- Lower half of a removable 25.6 V pack for a cleaning machine; 3,000 a year.
- Datum: middle of the underside; x across, y along the slide-in direction, z up.
- Holds eight cells, 33.4 across and 141 long, 268 g each, lying along y at 34 pitch, axes at z 18.7.
- Copper strips, 50 × 12 × 0.5, join neighbouring cells at alternate ends; nothing may shift them.
- Lid: closes at z 41.5, bedded in polyurethane sealant; a tongue fills the front wall above the plug, down to z 28; four posts, 7.5 across, come down to z 29.5 at (±148, −2.8) and (±148, 63.2).
- Plug: through the front wall at x −146, z 20; body 8.4 wide, 16 high; fitted from above, in the same sealant.
- Bay: 311.8 between guide rails 7 high, 314.8 above them.
- Splashed, carried by hand, and must not feed a fire.

Fire decides the material: PC-ABS of grade V0, injection moulded. With 2.1 kg of cells inside, 2 mm walls are enough because ribs do the holding.

Two cross ribs, 45 mm either side of the middle, are cut to the cells' own diameter and form cradles. Seven short stops stand behind the copper strips with 0.2 to 0.35 mm to spare, so a knock along the slide can't pull far on the welds of the six inner cells. The two outer cells have no strip at the front: when the pack is pushed home hard, each would run on by up to 2.4 mm, less the thickness of its lead, and pull at its only strip. So two lower stops on the front wall, at x ±119 and 1.6 thick, face these cells' poles with 0.2 to 0.25 mm to spare. They end at z 14, so that the leads stay free.

The outside is 312 mm wide at the rim and drafts in by 0.75°, to about 311 mm at the floor. That passes the rails with over 0.4 mm to spare on each side; the upright corners, rounded by about 5 mm, give the lead-in. The lower edges are rounded by 3 mm.

The lid's posts meet hollow towers open at the bottom, so the screws go in from below and the top stays closed. The plug drops into a notch open to the rim. The notch's edges lean 3°, so core and cavity can shut on each other there without a slide.

The part in FreeCAD (millimetres):

```python
"""Battery case, drawn where it sits in the machine: the brief's datum lies at (0, 174.75, 94)."""

import math
import FreeCAD as App
import Part
from FreeCAD import Vector

DRAFT = 0.75
SHUT_OFF = 3  # lean of a window's edge where the halves of its mould shut on each other
ROOT_R = 0.8
CLEAR = 4.3
WELL_BORE, WELL_WALL, SEAT = 8.6, 2.2, 2.5  # hollow screw towers and their floor
DECK_Z = 94
DOCK_X = -146
DOCK_Z = 114
PACK_X, PACK_FRONT, PACK_REAR, PACK_TOP, PACK_WALL = 156, 99.5, 250, 137.5, 2
CELL_D, CELL_L, CELL_PITCH, CELLS, STRIP = 33.4, 141, 34, 8, (50, 12, 0.5, 4)
CELL_Y, CELL_Z = (PACK_FRONT + PACK_REAR) / 2, DECK_Z + PACK_WALL + CELL_D / 2
PACK_SCREWS = [(148, 172), (148, 238)]
PACK_SEAT = 123.5
SIDES = (-1, 1)
UP, DOWN = Vector(0, 0, 1), Vector(0, 0, -1)


def tan(a):
    return math.tan(math.radians(a))


def pairs(points):
    """Each point on the left and on the right."""
    return [(s * p[0], *p[1:]) for p in points for s in SIDES]


def outline(area, h, inset=0):
    """A rectangular wire at height h from (x0, x1, y0, y1, corner radius), moved inward by inset."""
    x0, x1, y0, y1, r = area
    x0, x1, y0, y1 = x0 + inset, x1 - inset, y0 + inset, y1 - inset
    if not r:
        return Part.makePlane(x1 - x0, y1 - y0, Vector(x0, y0, h)).OuterWire
    r -= inset
    centres = [(x0 + r, y0 + r, 180), (x1 - r, y0 + r, 270), (x1 - r, y1 - r, 0), (x0 + r, y1 - r, 90)]
    arcs = [Part.makeCircle(r, Vector(x, y, h), UP, a, a + 90) for x, y, a in centres]
    edges = []
    for here, there in zip(arcs, arcs[1:] + arcs[:1]):
        edges += [here, Part.makeLine(here.Vertexes[-1].Point, there.Vertexes[0].Point)]
    return Part.Wire(edges)


def pad(area, a, b, draft=0, inset=0):
    """An outline extruded from a to b, narrowing toward b by the draft."""
    return Part.makeLoft([outline(area, a, inset), outline(area, b, inset + abs(b - a) * tan(draft))], True, True)


def strip(a, b, width):
    """The outline of a straight band from a to b, along x or y."""
    x0, x1 = sorted((a[0], b[0]))
    y0, y1 = sorted((a[1], b[1]))
    if x0 == x1:
        return (x0 - width / 2, x1 + width / 2, y0, y1, 0)
    return (x0, x1, y0 - width / 2, y1 + width / 2, 0)


def ribs(lines, t, a, b, draft=DRAFT):
    """Straight ribs, t thick at their root a."""
    return [pad(strip(*line, t), a, b, draft) for line in lines]


def towers(points, seat, root):
    """Screw towers, widening from the seat to their root."""
    r, height = WELL_BORE / 2 + WELL_WALL, seat - root
    solids = []
    for x, y in points:
        tower = Part.makeCone(r + height * tan(DRAFT), r, height, Vector(x, y, root), UP)
        if x < 0:
            tower.rotate(Vector(x, y, root), UP, 180)  # the seam lies within the side wall
        solids.append(tower)
    return solids


CELL_XS = [(k - (CELLS - 1) / 2) * CELL_PITCH for k in range(CELLS)]
STRIP_PLACES = [(x + CELL_PITCH / 2, (-1) ** k) for k, x in enumerate(CELL_XS[:-1])]  # x, and the end of the cells
PACK = (-PACK_X, PACK_X, PACK_FRONT, PACK_REAR, 5)
PACK_RIM = PACK_TOP - PACK_WALL

floor, cradles = DECK_Z + PACK_WALL, (CELL_Y - 45, CELL_Y + 45)

case = pad(PACK, PACK_RIM, DECK_Z, DRAFT)
case = case.makeFillet(1.5 * PACK_WALL, [e for e in case.Edges if e.CenterOfMass.z < DECK_Z + 0.01])
case = case.cut(pad(PACK, PACK_RIM, floor, DRAFT, inset=PACK_WALL))
case = case.makeFillet(PACK_WALL / 2, [e for e in case.Edges if abs(e.CenterOfMass.z - floor) < 0.01])

case = case.fuse(ribs([((-PACK_X + 1.5, y), (PACK_X - 1.5, y)) for y in cradles], 1.8, floor, CELL_Z - 4)).removeSplitter()
# Roots of the cradles, along the floor and up the side walls
roots = [
    e
    for e in case.Edges
    if e.Length > 4 and e.CenterOfMass.z < CELL_Z - 5 and min(abs(e.CenterOfMass.y - y) for y in cradles) < 1
]
case = case.makeFillet(ROOT_R, roots)
for y in cradles:
    case = case.cut([Part.makeCylinder(CELL_D / 2, 4, Vector(x, y - 2, CELL_Z), Vector(0, 1, 0)) for x in CELL_XS])

# End stops behind the strips
reach = CELL_L / 2 + STRIP[2] + 0.05
stops = ribs([((x, CELL_Y + s * reach), (x, CELL_Y + s * (reach + 3))) for x, s in STRIP_PLACES], 1.6, floor, CELL_Z + STRIP[1] / 2)
# The outer cells have no strip at the front: lower stops face their poles, and leave the leads free
stops += ribs([((x, CELL_Y - CELL_L / 2 - 0.1), (x, CELL_Y - CELL_L / 2 - 3.1)) for x in (CELL_XS[0], CELL_XS[-1])], 1.6, floor, DECK_Z + 14)
case = case.fuse(stops).removeSplitter()

screws = pairs(PACK_SCREWS)
case = case.fuse(towers(screws, PACK_SEAT, floor)).removeSplitter()
# Cores screw towers out from their mouth; the screw leaves at the seat
depth = PACK_SEAT - SEAT - (DECK_Z - 1)
case = case.cut([Part.makeCone(WELL_BORE / 2, WELL_BORE / 2 + depth * tan(DRAFT), depth, Vector(x, y, PACK_SEAT - SEAT), DOWN) for x, y in screws])
case = case.cut([Part.makeCylinder(CLEAR / 2, SEAT, Vector(x, y, PACK_SEAT), DOWN) for x, y in screws])

# The lid's tongue closes it over the plug
plug_notch = pad((DOCK_X - 4.3, DOCK_X + 4.3, PACK_FRONT - 2, PACK_FRONT + 3, 0), DOCK_Z - 8, PACK_RIM, -SHUT_OFF)
case = case.cut(plug_notch)

result = case
Part.show(result)
```
